A bundle of eleven cables follows a sliding grinding head in a rolling loop. The loop's lower strand needs a bed, so that it always unrolls along the same line.

Datum: the face of the cable clamp where the strand starts, and the top of the steel beam below.

- The bundle is 52 across, with its axis 36 above the beam's top and 5 outside the beam's long edge.
- The point where the strand lifts off moves from 20 to 135 from the clamp. From there it bends upward, on a radius of about 80 at the bundle's axis.
- The clamp's rubber grommet stands out 3.
- A moving mast passes 50 from the bundle's axis on the side away from the beam. A guide plate lies 5 below the beam's top there.
- It carries only the cables' weight, among sparks and grinding dust.
- 40 are needed a year.

Sparks rule out a plastic bed, and the load is small, so I bend a plain channel from 1.5 mm S235 and weld it to the beam.

Outside it is 62 wide and 30 high. The 59 between its walls leaves 3.5 on each side of the 52 bundle, and its outer side is 31 from the axis, 19 clear of the mast. It overhangs the beam by 36, with a flat underside that stays above the guide plate.

It is 190 long and starts 10 from the clamp, clear of the grommet. It ends at 200, 65 past the farthest lift-off point. There the underside of the bend has risen to about the top of the walls, so the cables are guided until they leave the channel by themselves.

The ends stay open, which lets dust be brushed out. Two bends and no holes make it a short job on the brake.

The model, in FreeCAD:

```python
"""Loop trough. It lies on a guide beam, and the loop's lower strand unrolls in it.

x = 0 is its end near the cable clamp, 10 from the clamp's face; y = 0 lies below the bundle's axis, and z = 0 is the beam's top.
"""

import FreeCAD as App
import Part
from FreeCAD import Vector

T = 1.5  # sheet thickness
TROUGH = (190, 62, 30)  # it carries the loop's lower strand: length, width and height


def block(length, width, bottom, top, r):
    """A block along x, centred on y = 0, with its lower long edges rounded."""
    box = Part.makeBox(length, width, top - bottom, Vector(0, -width / 2, bottom))
    edges = [
        e for e in box.Edges
        if abs(e.CenterOfMass.x - length / 2) < 1e-6 and abs(e.CenterOfMass.z - bottom) < 1e-6
    ]
    return box.makeFillet(r, edges)


FOLD = 2 * T  # outside radius of a sharp fold

length, w, h = TROUGH
outside = block(length, w, 0, h, FOLD)
inside = block(length, w - 2 * T, T, h + 1, FOLD - T)

result = outside.cut(inside)
Part.show(result)
```
